Close the electrics bay at the back of an incubator cabinet. It needs air for a 150 W mains supply, but a 12 mm test finger must not get in. The cover comes off within a stack, which may stand close to a wall.

Datum: middle of the cabinet's lower front edge, x sideways, y back, z up. It fits over side faces at x ±533.8 and rear edges at y 723.8. The sides are open behind y 590, from z 40 to 504. Pilot holes for 3.5 mm tapping screws, each side: y 577 at z 23.5, 184.5, 345.5, 506.5; y 705 at z 15, 515. Cabinet pitch is 530 mm.

Right side: switch, cut-out 11 x 30 mm upright, y 616, z 276. Back, (x, z): mains inlet, 27.5 x 31.5 mm, 400, 70; M4 earth stud 340, 70; 13.5 mm drain hose -400, 18; 14.5 mm air tube -360, 350. 600 a year.

Cooling, finger safety and removal from behind settle this part. It is a U of 1.2 mm DC01 that slides on from the back and laps 25 mm over the side walls, where most of its screws sit.

**Vents.** They are in the two sides, so a wall behind the stack can't cover them. Each side has a low and a high field, and warm air rises from one to the other. The 312 slots of 14 x 4.5 mm are too narrow for a 12 mm finger, and open 19,700 mm².

**Process.** So many like slots suit a turret punch with one tool, before bending. The webs are at least 3.3 mm, well over the sheet's thickness.

**Openings.** The drain hose gets a 16 mm hole to pass freely. The air tube gets 14 mm, so it is gripped.

It is 529 mm high, which leaves 0.5 mm at each end. It is powder-coated, with the earth stud's seat masked for bare contact.

The part in CadQuery (millimetres):

```python
"""Rear cover."""

import cadquery as cq

HALF, DEPTH, HEIGHT = 535, 725, 530
SKIN = 1.2
COVER_FROM = 565
SCREW_Z = [HEIGHT / 2 + 161 * k for k in (-1.5, -0.5, 0.5, 1.5)]
COVER_SCREWS = [(577, z) for z in SCREW_Z] + [(705, 15), (705, HEIGHT - 15)]
CLEAR = 4
VENT_SLOT, VENT_PITCH, VENT_Y, VENT_COLUMNS = (14, 4.5), (19, 7.8), 657, 6
VENTS = [(459, 11), (127, 15)]  # middle height, rows
SWITCH_AT, SWITCH_CUT = (616, 276), (11, 30)
INLET_AT, INLET_CUT = (400, 70), (27.5, 31.5)  # IEC 60320 C14 with fuse drawer
WALL = 625
FLOOR, FALL = 40, 1  # underside of the chamber's floor at the chamber's back wall, and its fall to there in degrees; they place the drain hose
ON_FLOOR = cq.Location((0, WALL, FLOOR), (1, 0, 0), -FALL)
AIR_AT, AIR_D = (-360, 350), 14  # x and z of the air tube, and the diameter of its hole
DRAIN_AT = (-400, -22)
DRAIN_DROP = 20
ON_DRAIN = ON_FLOOR * cq.Location((*DRAIN_AT, 0))
OUTLET = (ON_DRAIN * cq.Location((0, DEPTH - WALL - DRAIN_AT[1], -DRAIN_DROP))).toTuple()[0]
COVER_EARTH_AT = (340, 70)


def block(inset, radius):
    """Block as high as the cover, inset from its sides and back, with the two back corners rounded."""
    width, depth = 2 * (HALF - inset), DEPTH - inset - COVER_FROM
    return (
        cq.Workplane("XY", origin=(0, COVER_FROM + depth / 2, 0.5))
        .box(width, depth, HEIGHT - 1, centered=(True, True, False))
        .edges("|Z and >Y")
        .fillet(radius)
    )


# Sheet bent to a middle radius of 1.5 * SKIN
cover = block(0, 2 * SKIN).cut(block(SKIN, SKIN))

for z, rows in VENTS:
    vents = (
        cq.Workplane("YZ", origin=(-HALF, VENT_Y, z))
        .rarray(*VENT_PITCH, VENT_COLUMNS, rows)
        .rect(*VENT_SLOT)
        .extrude(2 * HALF)
    )
    cover = cover.cut(vents)

screws = (
    cq.Workplane("YZ", origin=(-HALF, 0, 0))
    .pushPoints(COVER_SCREWS)
    .circle(CLEAR / 2)
    .extrude(2 * HALF)
)
switch = cq.Workplane("YZ").center(*SWITCH_AT).rect(*SWITCH_CUT).extrude(HALF)
inlet = cq.Workplane("XZ").center(*INLET_AT).rect(*INLET_CUT).extrude(-DEPTH)
cover = cover.cut(screws).cut(switch).cut(inlet)

for d, at in [(16, (OUTLET[0], OUTLET[2])), (AIR_D, AIR_AT), (4, COVER_EARTH_AT)]:
    cover = cover.cut(cq.Workplane("XZ").center(*at).circle(d / 2).extrude(-DEPTH))

result = cover
```
